- Hinges two finished wire panels of a dog crate to each other. Three stand on each of three hinge lines: 450,000 a year.
- Datum: the axis of the first panel's edge wire. The second panel's edge wire lies parallel, 8.5 mm away. Both are 4 mm thick and zinc plated.
- The part stays fixed on the first wire; the second turns in it by about 90 degrees, on one of the lines by about 165.
- The places on a line are 274.5 mm apart. At each outer place, the face of a cross wire is 14.15 mm from the place's centre, on the side toward the middle of the line. At the middle place, cross wires can leave as little as 28.3 mm of clear length. The part should also keep the panels from sliding lengthwise.
- Both wires are already welded into their panels, so it must go on from the side.
- Load: 20 N at each place, square to the plane of the two wires; 60 N if one takes it all.
- Urine and washing.

With both wires welded in, a tube cannot be threaded on. The sleeve is therefore a strip with a flat back and a curl at each edge. It is stamped as an open clip, with curls of 85 degrees, set on both wires from the side and closed to 245 degrees.

The first curl is tight on its wire and is spot welded there, so the sleeve carries the next panel without tipping. The second leaves 0.2 mm all round for turning.

A width of 27.5 mm fits the middle space with 0.4 mm a side. It also brings each outer sleeve within 0.4 mm of its cross wire, so that the two together locate the panels lengthwise.

The strip is 0.8 mm galvanised DX51D, ductile enough for the curls and already protected. At 20 N, 20 x 8.5 = 170 N·mm over a section modulus of 2.9 mm³ gives 58 MPa. One sleeve alone under 60 N would see 174 MPa, which a pull test should confirm.

The model, in CadQuery:

```python
"""Hinge sleeve. Curled tight on the first wire, and spot welded to it."""

from math import asin, cos, degrees, radians, sin
import cadquery as cq

FRAME = 4
SLEEVE_W, SLEEVE_T, SLEEVE_PLAY = 27.5, 0.8, 0.2
SLEEVE_SPAN = 8.5  # from wire to wire: room for two layers of infill when folded
SLEEVE_SHUT = 245

play = 0
radii = [(FRAME + SLEEVE_T) / 2 + gap for gap in (play, SLEEVE_PLAY)]
out = 90 + degrees(asin((radii[1] - radii[0]) / SLEEVE_SPAN))  # the way the flat back faces


def first(side, angle):
    """A point on the curl about the first wire, to one side of the middle of the strip."""
    r, a = radii[0] + side, radians(out + angle)
    return (r * cos(a), r * sin(a))


def second(side, angle):
    """A point on the curl about the second wire, to one side of the middle of the strip."""
    r, a = radii[1] + side, radians(out - angle)
    return (SLEEVE_SPAN + r * cos(a), r * sin(a))


outer, inner = SLEEVE_T / 2, -SLEEVE_T / 2

result = (
    cq.Workplane("XY")
    .moveTo(*first(outer, SLEEVE_SHUT))
    .threePointArc(first(outer, SLEEVE_SHUT / 2), first(outer, 0))
    .lineTo(*second(outer, 0))
    .threePointArc(second(outer, SLEEVE_SHUT / 2), second(outer, SLEEVE_SHUT))
    .lineTo(*second(inner, SLEEVE_SHUT))
    .threePointArc(second(inner, SLEEVE_SHUT / 2), second(inner, 0))
    .lineTo(*first(inner, 0))
    .threePointArc(first(inner, SLEEVE_SHUT / 2), first(inner, SLEEVE_SHUT))
    .close()
    .extrude(SLEEVE_W / 2, both=True)
)
```
